- Job: one half of a hinged connector that joins two mitred aluminium profiles. It is held in one profile's slot and carries the pivot at the corner.
- Datum: pivot axis and underside of the arm.
- Slot: mouth 6.2 mm, lips 1.5 mm thick, floor 5.5 mm below the face, 11 mm wide under the lips. The other profile's slot starts at the pivot.
- Second arm: tongue 5.9 mm wide, filling heights 0 to 2.25 mm out to 23.4 mm; body 9.5 mm wide from 24 mm. It folds to 25 degrees from this arm and seats its lips at 3.5 mm; both must be level.
- Rivet: 3.1 mm shoulder at height 2.25 mm, 2.4 mm tenon above, its end peened over below the surface.
- Two M5 × 5 set screws press on the slot floor.
- Reach: 80 mm at most.
- Load: 300 N at the pivot, any direction in the frame's plane; half as much again wanted before yield.
- Dry indoor use; 10,000 a year.

The second arm leaves me heights above 2.25 mm at the pivot, so a 4.5 mm bar gives a 2.25 mm tongue. A 5.9 mm rib runs in the mouth, and wings with their tops at 3.5 mm catch the lips. The wings start at 24 mm, which keeps the bodies apart at 25 degrees.

Sideways load bends the tongue at the lap's root. A lap run out to 23.4 mm, just ahead of the wings, would give 300 × 22.9 / 12.9 = 533 N/mm². Even in C45 cold drawn to 565, yield at a square corner would then start near 318 N, short of the 450 N wanted. So the lap ends at 15.5 mm. Then 450 N gives 450 × 15 / 12.9 = 523 N/mm² at the lap's root and 450 × 23.5 / 26 = 407 N/mm² in the full rib where the wings begin, both under the 565 of the cold-drawn C45. The rib still clears the second arm's tongue at 25 degrees, and on until the wings meet at 22.4 degrees: there the tongues part 14.9 mm from the pivot, and the lap's root radius starts at 15 mm.

Drawn T-bar is sawn, then milled, drilled and tapped. The screws sit 27.5 mm apart to resist turning in the slot, and the arm ends at 70 mm. Clipped corners alone would reach 3.5 mm from the pivot and foul the other profile's lips, so the top 1.3 mm of the tip is rounded to 2.95 mm. A 4.4 mm countersink takes the peened tail below the surface. Zinc suits the dry room.

The part in CadQuery (millimetres):

```python
"""Upper arm."""

import cadquery as cq

BAR_WIDTH = 9.5
BAR_HEIGHT = 4.5
RIB_WIDTH = 5.9
WING_TOP = 3.5
WING_WIDTH = (BAR_WIDTH - RIB_WIDTH) / 2  # also the height of the 45 degree bevel
WING_RADIUS = 0.6
RIB_RADIUS = 0.3
ARM_LENGTH = 70
SHOULDER = 24  # the wings begin
STEP = 15.5  # the lap ends just clear of the folded second arm's tongue; a longer lap would yield
TIP = 2.9
TIP_CHAMFER = 1
NOSE_FLOOR = WING_TOP - 0.3  # above it the upper tip is rounded, to turn between the other profile's lips
ROOT_RADIUS = 0.5
LAP = BAR_HEIGHT / 2  # height of the faces on which the tongues lap
SCREW_PLACES = (34, 61.5)
SINK_ANGLE = 90
SCREW_SINK = 6.5
TENON_HOLE = 2.5
TAIL_SINK = 4.4
THREAD = 5


def bar():
    """The drawn bar: a rib between two bevelled wings."""
    rib, wing = RIB_WIDTH / 2, BAR_WIDTH / 2
    half = [(rib, 0), (wing, WING_WIDTH), (wing, WING_TOP), (rib, WING_TOP), (rib, BAR_HEIGHT)]
    return (
        cq.Workplane("YZ", origin=(-TIP, 0, 0))
        .polyline(half + [(-y, z) for y, z in reversed(half)])
        .close()
        .extrude(TIP + ARM_LENGTH)
        .edges("|X and (<Y or >Y)")
        .fillet(WING_RADIUS)
        .edges("|X")
        .edges(cq.selectors.BoxSelector((-TIP, -rib - 0.1, WING_TOP - 0.1),
                                        (ARM_LENGTH, rib + 0.1, BAR_HEIGHT + 0.1)))
        .fillet(RIB_RADIUS)
    )


def arm_blank(lap_side):
    """An arm without its pivot hole; lap_side is 1 if the tongue is cut from above, -1 from below."""
    length = SHOULDER + TIP + BAR_WIDTH
    # Wings off along the tongue
    wing_cut = (
        cq.Workplane()
        .box(length, BAR_WIDTH, BAR_HEIGHT, centered=(True, True, False))
        .edges("|Z")
        .fillet(ROOT_RADIUS)
    )
    offset = (RIB_WIDTH + BAR_WIDTH) / 2
    blank = bar()
    for y in (-offset, offset):
        blank = blank.cut(wing_cut.translate((SHOULDER - length / 2, y, 0)))
    # Half lap
    lap_cut = (
        cq.Workplane()
        .box(length, 2 * BAR_WIDTH, BAR_HEIGHT)
        .edges("|Y")
        .fillet(ROOT_RADIUS)
        .translate((STEP - length / 2, 0, LAP + lap_side * BAR_HEIGHT / 2))
    )
    # Clipped corners of the tip
    corners = (
        cq.Workplane()
        .pushPoints([(-TIP, RIB_WIDTH / 2), (-TIP, -RIB_WIDTH / 2)])
        .polygon(4, 2 * TIP_CHAMFER)
        .extrude(BAR_HEIGHT)
    )
    # M5 x 0.8 to ISO 261, through, tapped 6G to leave room for the zinc
    return (
        blank.cut(lap_cut)
        .cut(corners)
        .copyWorkplane(cq.Workplane("XY", origin=(0, 0, BAR_HEIGHT)))
        .pushPoints([(x, 0) for x in SCREW_PLACES])
        .cskHole(THREAD, SCREW_SINK, SINK_ANGLE)
    )


# The nose that lies in the slot's mouth is no wider than the rib at any angle
nose_cut = (
    cq.Workplane("XY", origin=(0, 0, NOSE_FLOOR))
    .moveTo(0, RIB_WIDTH / 2)
    .threePointArc((-RIB_WIDTH / 2, 0), (0, -RIB_WIDTH / 2))
    .lineTo(0, -BAR_WIDTH / 2)
    .lineTo(-RIB_WIDTH, -BAR_WIDTH / 2)
    .lineTo(-RIB_WIDTH, BAR_WIDTH / 2)
    .lineTo(0, BAR_WIDTH / 2)
    .close()
    .extrude(BAR_HEIGHT)
)

arm = (
    arm_blank(-1)
    .cut(nose_cut)
    .copyWorkplane(cq.Workplane("XY", origin=(0, 0, BAR_HEIGHT)))
    .pushPoints([(0, 0)])
    .cskHole(TENON_HOLE, TAIL_SINK, SINK_ANGLE)
)

result = arm
```
